Between the front ring and the first ring gear of a 64 mm robot joint sits a housing that backs the output bearing and carries 30 Nm at peak from one to the other. Measured from the joint's front face, the front ring has a 1 mm thick rim of 64 mm, then a 61.95 mm spigot that seats at 8.5 mm; the bearing's 51 mm outer ring also ends at 8.5 mm, with a 0.3 mm shim of 50.9 mm behind it; the ring gear's 48.98 mm pilot reaches forward to 10 mm, with a 0.5 mm bevel in its root, and its flange starts at 14.8 mm. Eight M2.5 tie screws pass on a 59 mm circle, heads seated at 5 mm; two 2.5 mm dowels on a 57 mm circle, 22.5° and 157.5° from the first, must stay in this piece; eight M3 side screws enter at 3.8 mm, from 11.25°. Angles run anticlockwise as seen from the rear. Yearly need: 1,500.

Most of this housing is a floor 6.3 mm thick with a thin lip in front. It is turned from 7075 bar, then milled, drilled and anodised dark.

The lip is 1 mm thick, because the spigot takes 62 mm of the 64 mm. It begins 1.15 mm behind the front face, so the front ring lands on the floor and not on the lip. A recess 51.3 mm wide and 0.3 mm deep holds the shim. Behind it the bore narrows to 49 mm, which leaves a shoulder for the outer ring and takes the ring gear's pilot with 0.02 mm of play. A 0.7 mm chamfer at the rear clears the bevel in the pilot's root.

The dowel holes are 2.48 mm, a press fit. The tie screws have 2.7 mm holes in the floor and notches through the lip for their heads.

CAD program (build123d, mm):

```python
"""Gear housing."""

from math import cos, hypot, radians, sin
from build123d import *

PRESS = 0.02
LEAD = 0.3  # lead-in chamfer
EDGE = 0.2  # broken edge
SHELL_D = 64
GEAR_HOUSING_END = 14.8
RING_PLATE = 1
RING_SPIGOT_D = 62
LIP_GAP = 0.15
NOTCHES = 8
NOTCH_W = 6
NOTCH_ROOT = 26.8
NOTCH_DEPTH = 5
NOTCH_BLEND = 0.8
TIE_PCD = 59
TIE_HOLE = 2.7
SIDE_HOLE_D, SIDE_HOLE_Z, SIDE_HOLE_ANGLE = 3.3, 3.8, 11.25
DOWEL_D = 2.5
DOWEL_PCD = 57
DOWEL_ANGLES = (22.5, 157.5)
XR_D = 51
XR_W = 5
XR_Z = 3.5
XR_END = XR_Z + XR_W
XR_OUTER_SHOULDER = 49
SHIM_T = 0.3
PILOT_ROOT = 0.5  # eases the corners under the output ring's flange
ROOM_CORNER = 2.1
UP = (Align.CENTER, Align.CENTER, Align.MIN)
DOWN = (Align.CENTER, Align.CENTER, Align.MAX)
OUTWARD = (Align.MIN, Align.CENTER)


def polar(d, angle):
    return (d / 2 * cos(radians(angle)), d / 2 * sin(radians(angle)))


def spaced(count, first=0):
    return [first + 360 * k / count for k in range(count)]


def pattern(pcd, angles):
    return [polar(pcd, a) for a in angles]


TIE_AT = pattern(TIE_PCD, spaced(NOTCHES))
DOWEL_AT = pattern(DOWEL_PCD, DOWEL_ANGLES)
SIDE_HOLE_ANGLES = spaced(NOTCHES, SIDE_HOLE_ANGLE)


def corners(outline):
    """The (radius, z) corners of a turned outline, with its chamfers."""
    points, out = [(row[0] / 2, row[1]) for row in outline], []
    for k, (row, (r, z)) in enumerate(zip(outline, points)):
        if len(row) == 2:
            out.append((r, z))
            continue
        for r1, z1 in (points[k - 1], points[(k + 1) % len(points)]):
            share = row[2] / hypot(r1 - r, z1 - z)
            out.append((r + (r1 - r) * share, z + (z1 - z) * share))
    return out


def half_section(outline):
    with BuildSketch(Plane.XZ) as section:
        with BuildLine():
            Polyline(corners(outline), close=True)
        make_face()
    return section.sketch


def prism(sketch, z0, z1, mode=Mode.ADD):
    """Extrudes a sketch between two depths."""
    extrude(sketch.moved(Location((0, 0, z0))), amount=z1 - z0, dir=(0, 0, 1), mode=mode)


def holes(places, d, z0, z1):
    with Locations([(x, y, min(z0, z1)) for x, y in places]):
        Cylinder(d / 2, abs(z1 - z0), align=UP, mode=Mode.SUBTRACT)


def radial(d, angle, z):
    """A place on a cylinder of diameter d, with its Z pointing outward."""
    return Plane((*polar(d, angle), z), x_dir=(0, 0, 1), z_dir=(*polar(2, angle), 0)).location


def radial_holes(angles, z, d, outside, depth):
    with Locations([radial(outside, a, z) for a in angles]):
        Cylinder(d / 2, depth, align=DOWN, mode=Mode.SUBTRACT)


def around(sketch, count, first=0):
    with BuildSketch() as copies:
        with Locations([Rot(0, 0, a) for a in spaced(count, first)]):
            add(sketch)
    return copies.sketch


def notch_bay(wider=0):
    with BuildSketch() as bay:
        with Locations((NOTCH_ROOT - wider, 0)):
            SlotOverall(1.6 * NOTCH_W + 2 * wider, NOTCH_W + 2 * wider, align=OUTWARD)
    return bay.sketch


def notch():
    """Clears the head of one tie screw, which seats in the front ring; on +X, with its mouth rounded off."""
    mouth = SHELL_D / 2 - 0.1
    with BuildSketch() as cut:
        add(notch_bay())
        with Locations((mouth, 0)):
            RectangleRounded(NOTCH_W, 2.2 * NOTCH_W, ROOM_CORNER, align=OUTWARD)
        fillet([v for v in cut.vertices() if hypot(v.X - mouth, abs(v.Y) - NOTCH_W / 2) < 0.01], NOTCH_BLEND)
    return cut.sketch


LIP_Z = RING_PLATE + LIP_GAP
GEAR_HOUSING = [(XR_OUTER_SHOULDER, XR_END + SHIM_T, EDGE), (XR_D + LEAD, XR_END + SHIM_T), (XR_D + LEAD, XR_END),
                (RING_SPIGOT_D, XR_END), (RING_SPIGOT_D, LIP_Z, LEAD), (SHELL_D, LIP_Z),
                (SHELL_D, GEAR_HOUSING_END, 0.1), (XR_OUTER_SHOULDER, GEAR_HOUSING_END, PILOT_ROOT + EDGE)]

with BuildPart() as housing:
    revolve(half_section(GEAR_HOUSING), Axis.Z)
    prism(around(notch(), NOTCHES), 0, NOTCH_DEPTH + LIP_GAP, Mode.SUBTRACT)
    holes(TIE_AT, TIE_HOLE, XR_END, GEAR_HOUSING_END)
    holes(DOWEL_AT, DOWEL_D - PRESS, XR_END, GEAR_HOUSING_END)
    radial_holes(SIDE_HOLE_ANGLES, SIDE_HOLE_Z, SIDE_HOLE_D, SHELL_D, SHELL_D - RING_SPIGOT_D)

result = housing.part
```
